Please draw the duct and arm of one vertical thruster on an underwater robot. Datum: duct axis and mid-height; x toward the hull, y aft, z up. A 58 mm propeller turns from 3 to 16 mm below the middle and pushes 20 N either way. A guard sits on top at z 19, 75.8 mm across, with three lugs 6 mm wide hanging to z 12. A lip ring sits below at z -21, 74.8 mm across. Three M2 screws join them through the duct at radius 32.8, at 30, 150 and 270 degrees from x.

The arm is glued over a 21.9 mm spigot along x, from x 43 to 60, with an M3 cross thread at x 49 facing down. The hull's side is at x 61, with a key 3 mm wide above the spigot, from z 11.4 to 14 and reaching out to x 55.7. A lamp with an M16 × 1 stem seats at y -45. The motor hangs in the guard's hub, 30 mm across, and its three leads leave the hub toward the hull at z 5 to 10. Motor and lamp leads must reach the spigot under cover. It is flooded and should weigh little in water; 1,200 a year.

A flooded duct bears no pressure, so weight in water and toughness decide. Unfilled PC-ABS suits both, and duct and arm are moulded as one piece.

The bore is 59.6 to 60 mm, about 0.9 mm clear of the blade tips. Round it are a liner 1.5 to 1.9 mm thick and an outer skin, joined by a 2 mm web just below the middle. The hollows open up and down, so both mould halves draw freely, and the upper one hides the lamp's leads. An 8 mm hole through liner and skin takes these and the motor's leads on into the arm. The motor's three leads lie bare for 15 mm, where they cross the bore from hub to liner, so the need for cover is missed there. Before the duct is built in, they must get a sleeve from inside the hub to inside the hole, no more than 5 mm across so that it passes the hub's opening. Notches receive the guard's lugs.

The arm's socket tapers for draft and leaves a thin glue line. A keyway fits the hull's key, so the duct cannot turn, and a countersunk hole underneath takes the cross screw. Thrust bends the arm with 20 × 0.06 = 1.2 N m, under 1 MPa; the thick root is for knocks. A boss in front is tapped M16 × 1 for the lamp.

The model, in FreeCAD:

```python
"""Starboard front duct."""

import FreeCAD as App
import Part
from FreeCAD import Vector
from math import cos, radians, sin, sqrt, tan

DUCT_X, FRONT_Y = 121, -103
O, X, Y, Z = Vector(0, 0, 0), Vector(1, 0, 0), Vector(0, 1, 0), Vector(0, 0, 1)


def polar(r, angle, z=0):
    return Vector(r * cos(radians(angle)), r * sin(radians(angle)), z)


HALF = 108  # half the straight length of the sides
BELLY = -44
RIM = 32
BILGE = 32
HULL_R = 60.5
SKIN = [(0, BELLY), (59.2, BELLY, BILGE), (HULL_R, RIM), (0, RIM)]
SEAT_X = 61
ENTRY_SCREW_Z = 11
ROOT_GAP = 0.3  # between an arm and the hull
DUCT_R, LIP_R, THROAT_R, DUCT_HALF = 40, 36, 30, 26
DUCT_TOP, DUCT_FOOT, DUCT_WEB = 19, -21, (-7, -5)
DUCT_SEAM = [(DUCT_R - 0.3, -0.6), (DUCT_R + 0.2, 0), (DUCT_R - 0.3, 0.6)]  # the parting line round its waist
SEAM_ARCS = ((-45, 83), (97, 150))  # the gate lies between the arcs
DUCT_POCKET = (31.5, 35.3)  # between liner and skin
DUCT_SCREW_R = 32.8
DUCT_SCREWS = (30, 150, 270)
LUG_Z = 12
LUG_W = 6
ARM = [(0, 34), (14, 34), (15.2, 56.8, 8), (22, 59.3), (22, 66), (0, 66)]  # (radius, distance from the duct's axis)
ARM_HOLLOW = [(0, 38), (11.03, 38), (11.2, 57, 4), (18.5, 60.8), (18.6, 67), (0, 67)]
ARM_SCREW_AT = Vector(SEAT_X + ENTRY_SCREW_Z - DUCT_X, 0, -14.8)
ARM_HOLE = [(0, -0.5), (3.4, -0.5), (3.4, 0), (1.7, 1.7), (1.7, 6), (0, 7.02)]  # 3.4 drill, countersunk to 6.8
LEAD_HOLE, LEAD_HOLE_Z = 8, 3.5
LAMP_Y, LAMP_WAY = -45, (2.6, 4.4)  # the face that the lamp cup seats on; offset and radius of the leads' way behind it


def section(points):
    """Half a section about the z axis, from (radius, z).

    Corners are (u, v), rounded corners (u, v, radius) and arcs (u, v, "via").
    """
    spots, stops = [Vector(p[0], 0, p[1]) for p in points], []
    for k, p in enumerate(points):
        before, here, after = spots[k - 1], spots[k], spots[(k + 1) % len(points)]
        if len(p) == 2:
            stops.append([here])
        elif p[2] == "via":
            stops.append([before, here, after])
        else:
            a, b = (before - here).normalize(), (after - here).normalize()
            half = a.getAngle(b) / 2
            middle = (a + b).normalize()
            stops.append([here + a * (p[2] / tan(half)), here + middle * (p[2] / sin(half) - p[2]), here + b * (p[2] / tan(half))])
    edges = []
    for stop, following in zip(stops, stops[1:] + stops[:1]):
        if len(stop) == 3:
            edges.append(Part.Arc(*stop).toShape())
        if (following[0] - stop[-1]).Length > 1e-6:
            edges.append(Part.LineSegment(stop[-1], following[0]).toShape())
    return Part.Face(Part.Wire(edges))


def round_body(points, turn=App.Rotation(), at=O):
    body = section(points).revolve(O, Z, 360)
    return body.transformed(App.Placement(at, turn).toMatrix())


def rib(length, low, high, root, tip):
    """A drafted plate along +x, root thick at height low and tip thick at height high."""
    corners = [Vector(0, -root / 2, low), Vector(0, root / 2, low), Vector(0, tip / 2, high), Vector(0, -tip / 2, high)]
    return Part.Face(Part.makePolygon(corners + corners[:1])).extrude(Vector(length, 0, 0))


FORWARD = App.Rotation(X, 90)  # turns z toward the nose and y upward
TOWARD_HULL = App.Rotation(Y, -90) * App.Rotation(Z, 45)
EIGHTH = App.Rotation(Z, 45)


def hull_skin():
    """The hull's side next to the duct and the turn that follows it toward the nose."""
    side = section(SKIN).extrude(Vector(0, 2 * HALF, 0))
    bend = section(SKIN).revolve(O, Vector(0, 0, -1), 90)
    skin = side.fuse(bend).removeSplitter()
    return skin.translated(Vector(-DUCT_X + ROOT_GAP, -FRONT_Y - HALF, 0))


def barrel_r(z):
    """Outer radius of a vertical duct at height z."""
    crown = (DUCT_HALF ** 2 + (DUCT_R - LIP_R) ** 2) / (2 * (DUCT_R - LIP_R))
    return DUCT_R - crown + sqrt(crown ** 2 - z ** 2)


def barrel(low, high):
    return [(barrel_r(low), low), (barrel_r((low + high) / 2), (low + high) / 2, "via"), (barrel_r(high), high)]


def duct_hollows():
    """What the upper and the lower half of the mould form inside a vertical duct."""
    inner, outer = DUCT_POCKET
    upper = round_body([(0, 0), (THROAT_R - 0.2, 0), (THROAT_R, DUCT_TOP), (0, DUCT_TOP)])
    pocket = round_body([(inner + 0.22, DUCT_WEB[1], 0.6), (outer - 0.22, DUCT_WEB[1], 0.6), (outer, DUCT_TOP), (inner, DUCT_TOP)])
    notch = rib(5, LUG_Z - 0.3, DUCT_TOP, LUG_W, LUG_W + 0.3).translated(Vector(28, 0, 0))
    notches = [notch.rotated(O, Z, a) for a in DUCT_SCREWS]  # notches for the guard's lugs
    upper = upper.multiFuse([pocket, *notches]).removeSplitter()

    lower = round_body([(0, DUCT_FOOT), (THROAT_R, DUCT_FOOT), (THROAT_R - 0.2, 0), (0, 0)])
    pocket = round_body([(inner, DUCT_FOOT), (outer, DUCT_FOOT), (outer - 0.15, DUCT_WEB[0], 0.6), (inner + 0.15, DUCT_WEB[0], 0.6)])
    screws = [Part.makeCylinder(1.38, 4, polar(DUCT_SCREW_R + 0.35, a, DUCT_WEB[0] - 1)) for a in DUCT_SCREWS]
    lower = lower.multiFuse([pocket, *screws]).removeSplitter()
    return upper, lower


def arm_hollow():
    hollow = round_body(ARM_HOLLOW, TOWARD_HULL)
    lead = round_body([(0, 28), (LEAD_HOLE / 2, 28), (LEAD_HOLE / 2 + 0.2, 39), (0, 39)], TOWARD_HULL, Vector(0, 0, LEAD_HOLE_Z))
    keyway = Part.makeBox(8, 3.2, 4.4, Vector(-63.2, -1.6, 9.9))
    return hollow.multiFuse([lead, keyway]).removeSplitter()


def lamp_hollow(d):
    hollow = round_body([(0, 37.5), (d / 2, 37.5), (d / 2, 46), (0, 46)], FORWARD)
    way = round_body([(0, 33.5), (LAMP_WAY[1] - 0.1, 33.5), (LAMP_WAY[1], 38), (0, 38)], FORWARD * EIGHTH, Vector(-LAMP_WAY[0], 0, 0))
    return hollow.fuse(way).removeSplitter()


def duct_moulding():
    duct = round_body([(0, DUCT_FOOT), *barrel(DUCT_FOOT, DUCT_TOP), (0, DUCT_TOP)], App.Rotation(Z, 100))
    duct = duct.fuse(round_body(ARM, TOWARD_HULL)).removeSplitter()
    duct = duct.makeFillet(2, [e for e in duct.Edges if isinstance(e.Curve, Part.BSplineCurve)])
    for start, end in SEAM_ARCS:
        seam = section(DUCT_SEAM).revolve(O, Z, end - start)
        duct = duct.fuse(seam.rotated(O, Z, start))
    duct = duct.cut(hull_skin())
    # boss for the lamp cup
    duct = duct.fuse(round_body([(0, 36), (10.7, 36), (10.5, -LAMP_Y), (0, -LAMP_Y)], FORWARD * EIGHTH))
    duct = duct.cut(lamp_hollow(15))
    return duct.cut([*duct_hollows(), arm_hollow()])


def make_port_front_duct():
    duct = duct_moulding()
    duct = duct.cut(round_body(ARM_HOLE, at=ARM_SCREW_AT))
    duct = duct.cut(Part.makeCylinder(8, 5.5, Vector(0, LAMP_Y, 0), Y))  # M16 x 1
    return duct.removeSplitter()


piece = make_port_front_duct()

result = piece.mirror(O, X)
Part.show(result)
```
